Please design the support under an RF coil that surrounds a quartz tube. It keeps the turns evenly spaced and stops the coil from sagging on to the tube.

The datum is the deck's top face, at a point below the coil's middle. The coil is of 6 mm wire, 80 mm in mean diameter, with a pitch of 12 mm. Its axis is level, 85 mm up. Five turns pass over the support; their undersides are 42 mm up, at 0, 12 and 24 mm to either side of the datum along the axis. The tube inside the coil is 71 mm across, so its underside is 49.5 mm up. The deck is 3 mm thick and has two 4.5 mm holes, 28 mm to either side of the datum along the axis.

The coil weighs about 0.39 kg. It carries 13.56 MHz at up to 1.5 kV peak against the earthed deck. The tube may reach 120 °C, an estimate to be tested. Make 80 a year.

This piece stands in a strong RF field beside a hot tube, so I chose PTFE, which heats little in such a field and stands well over 120 °C. The coil's 3.8 N is a small load even for so soft a plastic. It is milled from plate.

The comb is 76 long, 10 thick and 47 high. Five notches, 5 deep, put their floors at 42, where the wire rests. The coil clears the tube by only 37 − 35.5 = 1.5 mm, so without this support a small sag would bring its top on to the quartz. The teeth end 2.5 below the tube.

Each notch is 7 wide. The wire advances 12 in a turn of 251, so it drifts 0.5 sideways across the 10 mm thickness and still drops in freely.

Two M4 threads in the foot take screws from below the deck. They are 14 deep, to spread the pull in soft PTFE, and end far below the live wire.

The model, in CadQuery:

```python
"""Antenna comb."""

import cadquery as cq

PITCH = {2: 0.4, 2.5: 0.45, 3: 0.5, 4: 0.7, 5: 0.8, 6: 1, 8: 1.25}  # ISO coarse threads
CORE_PITCHES = 3
DECK_Z = 312
AXIS_Z = 397
ANTENNA_WIRE = 6
ANTENNA_R = 40
ANTENNA_PITCH = 12
ANTENNA_TURNS = 5.5
COMB_T, COMB_L, COMB_NOTCH_W, COMB_NOTCH_DEPTH, COMB_NOTCH_R = 10, 76, 7, 5, 2
COMB_H = AXIS_Z - DECK_Z - ANTENNA_R - ANTENNA_WIRE / 2 + COMB_NOTCH_DEPTH
COMB_NOTCHES = [ANTENNA_PITCH * (k - 2) for k in range(int(ANTENNA_TURNS))]
COMB_SCREWS = [(0, i * 56 / 2) for i in (-1, 1)]
COMB_THREADS = (COMB_SCREWS, 4, 14)


def tap(body, seats, d, depth, pitch=None):
    """Blind threads, with their deeper core holes."""
    pitch = pitch or PITCH[d]
    return (
        body.faces("<Z")
        .workplane(origin=(0, 0, 0))
        .pushPoints(seats)
        .cboreHole(round(d - pitch, 1), d, depth, depth + CORE_PITCHES * pitch)
    )


notches = (
    cq.Workplane("YZ")
    .pushPoints([(y, COMB_H) for y in COMB_NOTCHES])
    .rect(COMB_NOTCH_W, 2 * COMB_NOTCH_DEPTH)
    .extrude(COMB_T / 2, both=True)
    .edges("|X")
    .fillet(COMB_NOTCH_R)
)
comb = cq.Workplane("XY").box(COMB_T, COMB_L, COMB_H, centered=(True, True, False)).cut(notches)
comb = tap(comb, *COMB_THREADS)

result = comb
```
